A satellite and LTE patch antenna, 24 × 16 × 6 mm, has to look at the sky from the tail of an outdoor robot. Please design its housing.

It is bonded onto the tail's ASA roof. Take the tail's rear face as the datum. The roof falls 1.1° toward the rear, then rounds down into that face at R38. The antenna's thin coaxial lead comes up through a 6 mm hole 27 mm ahead of the rear face. A shutter seal ends 56 mm ahead of it, and must stay free.

The antenna is glued in face up, and nothing above it may block radio waves. There is no load beyond a knock by hand. Rain, sun, −30 to +55 °C. Quantity: 800 a year.

The cover must pass radio waves, weather well and bond to an ASA roof, so it is ASA too. It is small enough for a cheap injection mould.

It is a hollow cap with 2 mm walls. The top measures 39 × 28 mm outside. Inside, that leaves 5.5 mm at each end of the antenna and 4 mm at each side, enough for glue and the lead's bend. The antenna hangs under the flat top.

The walls spread downward by nearly 6°, so the cap leaves the mould easily. The top edge is rounded at 5 mm outside and 3 mm inside, which keeps the wall even.

The lower rim follows the roof's slope and its R38 edge. It therefore sits on the roof all round with an even bond line, and needs no flange or screws. Its front edge stays about 47 mm ahead of the rear face, clear of the seal.

CAD program (build123d, mm):

```python
"""Antenna pod, drawn where it stands on the robot: x runs to the robot's left, y to the rear, and z up from the ground.
The tail's rear face, the brief's datum, lies at y = 420."""

import functools
import math
from build123d import *

HALF = 281
FLOOR = 270
ROOF = 652
TAIL_Y = 420
R_TOP = 38
REAR_SEAM = 362
DRAFT = 1.1
ANTENNA = (-182, 388)
ANTENNA_TOP = 665
BAY_FRONT = -135


def sin(degrees):
    return math.sin(math.radians(degrees))


def level(z):
    return Plane.XY.offset(z)


def side(x):
    """The plane of y and z at x; it looks left."""
    return Plane.YZ.offset(x)


def rounded(corners):
    """A sketch through corners (x, y) or (x, y, radius)."""
    with BuildSketch() as outline:
        Polygon(*[c[:2] for c in corners], align=None)
        for c in corners:
            if len(c) > 2 and c[2]:
                fillet(outline.vertices().sort_by_distance((*c[:2], 0))[0], c[2])
    return outline.sketch


def prism(plane, sketch, long, mode=Mode.ADD):
    """Extrudes a sketch from the plane along its normal."""
    extrude(plane * sketch, amount=long, dir=plane.z_dir, mode=mode)


def slot(w, h, r, x=0, y=0):
    """A rectangle with round corners about (x, y)."""
    return rounded([(x + i * w / 2, y + j * h / 2, r) for i, j in ((-1, -1), (1, -1), (1, 1), (-1, 1))])


@functools.cache
def antenna_pod_body(inset=0):
    with BuildPart() as pod:
        loft([level(z) * slot(w - 2 * inset, h - 2 * inset, r - inset, *ANTENNA).face() for z, w, h, r in ((ROOF - 12, 44, 33, 9), (ANTENNA_TOP - inset, 39, 28, 6.5))], ruled=True)
        fillet(pod.edges().group_by(Axis.Z)[-1], 5 - inset)
    return pod.part


def tail_section():
    """The tail's roof edge, seen from the side."""
    roof = lambda y: ROOF - (y - REAR_SEAM - 4) * sin(DRAFT)
    return rounded([(BAY_FRONT, FLOOR), (TAIL_Y, FLOOR), (TAIL_Y, roof(TAIL_Y), R_TOP), (BAY_FRONT, roof(BAY_FRONT))])


with BuildPart() as pod:
    add(antenna_pod_body())
    add(antenna_pod_body(2), mode=Mode.SUBTRACT)
    prism(side(-HALF), tail_section(), 2 * HALF, Mode.SUBTRACT)

result = pod.part
```
